Just beyond a finger's middle joint, a small mount must hold the tip of a bend-sensing film and carry a circuit board above it. Heights are from the finger's axis, lengths from the mount's middle. The finger's radius is 8.5 mm, up to 10 mm on other wearers. The film is 6.35 mm wide, with its underside at 12 mm, and is glued in from above. The board is 14.5 mm wide, 9.5 mm long and 1 mm thick, with its underside at 14.3 mm; its rear edge, 4.75 mm back, has two notches 1.5 mm wide and 1.65 mm deep with fully rounded inner ends, 4.4 mm to each side of the centre. A 6 x 1 mm strap leaves the finger 57 degrees from the top and loops back there, with up to 60 N at the loop. Yearly need: 60, worn on sweaty skin within 4 mm of the finger's sides.

Two glued parts have to be lined up on a top face slightly narrower than the board, so the shape does the locating. A channel 6.6 mm wide, open on top, leaves 0.125 mm at each side of the film, and its floor is the bond face. The lands beside it, about 3 mm wide each, take the board's glue.

Two keys, 1.2 mm wide and 0.8 mm high, enter the board's notches with 0.15 mm of play and stay below its top. They start at the rear face. Printed in PETG standing on that face, the keys and channel grow from the bed without support.

The strap loops round a wedge-shaped bar in each wing, 3.2 mm thick and 5.6 mm deep, across a 7 mm slot. Its depth lies along the pull, since 60 N bends it across the layers, and its roots have R0.5 fillets. The seat continues in tangent flats, so a finger of 10 mm radius still rests on both sides.

The part in CadQuery (millimetres):

```python
"""Outer saddle."""

import math
import cadquery as cq

OUTER_R = 8.5
SADDLE_L, SADDLE_EDGE_R, LEAD_IN = 10.5, 0.5, 0.3
OUTER_TOP_W = 14
OUTER_TOP_Z = 14.3
STRIP_Z = 12  # the channel's floor, on which the film's underside is glued
CHANNEL_W = 6.6  # lines the sensor up in the outer saddle; open on top for the glue
KEY_L = 2
KEY_W = 1.2
KEY_H = 0.8
KEY_R = 0.5
KEY_Y = 4.4
WING_ANGLE = 57  # from the top to where the strap leaves the finger, so that the bars stand above the gap between the fingers
BAR_R, TOE_R, BAR_UP, BAR_PLAY, SLOT_GAP, SLOT_PLAY = 1.6, 0.6, 2.3, 0.05, 1.4, 1.0
ROOT_R, CHEEK_RIM = 0.5, 0.6  # the fillet round each end of bar and slot, and how far the cheek stands beyond the bar
STRAP_W = 6
STRAP_T = 1.0
HOOK_GAP = 0.05
STRAP_BEND_R = BAR_R + BAR_PLAY


def polar(r, angle):
    """A point of a section, at an angle from its top."""
    return cq.Vector(r * math.sin(math.radians(angle)), r * math.cos(math.radians(angle)))


def wing(finger_r):
    """The centre of the bar's nose, and the angle at which the strap's return lies down on the strap."""
    nose = polar(finger_r + STRAP_T + STRAP_BEND_R, WING_ANGLE) + polar(BAR_UP, WING_ANGLE - 90)
    lands = math.degrees(math.atan2(nose.x, nose.y) + math.acos((finger_r + STRAP_T + HOOK_GAP - STRAP_BEND_R) / nose.Length))
    return nose, lands


def touching(start, centre, radius, turn):
    """The angle at which a line from start touches a circle, running clockwise (turn 1) or against the clock (-1)."""
    away = start - centre
    return math.degrees(math.atan2(away.x, away.y) + turn * math.acos(radius / away.Length))


def saddle(finger_r, top_w, top_z):
    """Each wing is two deep cheeks that lie on the finger, and between them a bar whose wedge fills the strap's loop."""
    nose, outside = wing(finger_r)
    half_wedge = (outside - WING_ANGLE) / 2
    toe = nose + polar((BAR_R - TOE_R) / math.sin(math.radians(half_wedge)), WING_ANGLE + half_wedge + 90)
    corner, seat = cq.Vector(top_w / 2, top_z), touching(toe, cq.Vector(), finger_r + TOE_R + CHEEK_RIM, -1)

    def round_bar(plane, start, end, rim):
        """From an angle on the nose, down the outside, to an angle on the toe."""
        over = [nose + polar(BAR_R + rim, a) for a in (start, (start + outside) / 2, outside)]
        under = [toe + polar(TOE_R + rim, a) for a in (outside, (outside + end) / 2, end)]
        return (
            plane.moveTo(over[0].x, over[0].y)
            .threePointArc(over[1], over[2])
            .lineTo(under[0].x, under[0].y)
            .threePointArc(under[1], under[2])
        )

    slot_w = STRAP_W + SLOT_PLAY
    slot_side = cq.Workplane("YZ", origin=(-slot_w / 2, 0, 0))
    slot_top = nose + polar(BAR_R + SLOT_GAP, WING_ANGLE - 90)
    bar = round_bar(slot_side, WING_ANGLE - 180, WING_ANGLE + 180, 0).close().extrude(slot_w)
    slots = (
        cq.Workplane("YZ", origin=(-slot_w / 2, 0, 0))
        .transformed(rotate=(0, 0, -WING_ANGLE), offset=(slot_top.x, slot_top.y, 0))
        .center(SADDLE_L / 2, 0)
        .rect(SADDLE_L, SADDLE_L)
        .extrude(slot_w)
        .cut(bar)
        .faces("|X")
        .edges()
        .fillet(ROOT_R)
        .mirror("XZ", union=True)
    )

    foot = polar(finger_r, seat)
    rear = cq.Workplane("YZ", origin=(-SADDLE_L / 2, 0, 0))
    body = (
        round_bar(rear, touching(corner, nose, BAR_R + CHEEK_RIM, 1), seat + 180, CHEEK_RIM)
        .lineTo(foot.x, foot.y)
        .lineTo(0, foot.y)
        .lineTo(0, top_z)
        .lineTo(corner.x, corner.y)
        .close()
        .extrude(SADDLE_L)
        .mirror("XZ", union=True)
        .edges("|X and >Z")
        .fillet(SADDLE_EDGE_R)
        .faces("<X or >X")
        .edges()
        .chamfer(LEAD_IN)
    )
    finger = cq.Workplane("YZ", origin=(-SADDLE_L, 0, 0)).circle(finger_r).extrude(2 * SADDLE_L)
    return body.cut(finger).cut(slots)


# the sensor is laid into this channel from above; the finger board, bonded to the land on each side, closes it
channel = cq.Workplane("XY", origin=(0, 0, STRIP_Z)).box(SADDLE_L, CHANNEL_W, OUTER_TOP_Z, centered=(True, True, False))
part = (
    saddle(OUTER_R, OUTER_TOP_W, OUTER_TOP_Z)
    .cut(channel)
    .edges("|X and >Z")
    .filter(lambda e: abs(e.Center().y) < CHANNEL_W / 2 + LEAD_IN)
    .chamfer(LEAD_IN)
)

# the keys run from the rear face, on which the saddle is printed
keys = (
    cq.Workplane("XY", origin=(0, 0, OUTER_TOP_Z - LEAD_IN))
    .pushPoints([((KEY_L - SADDLE_L) / 2, side * KEY_Y) for side in (-1, 1)])
    .rect(KEY_L, KEY_W)
    .extrude(LEAD_IN + KEY_H)
    .edges("|Z and >X")
    .fillet(KEY_R)
    .faces(">Z")
    .edges("not <X")
    .chamfer(LEAD_IN)
)

result = part.union(keys)
```
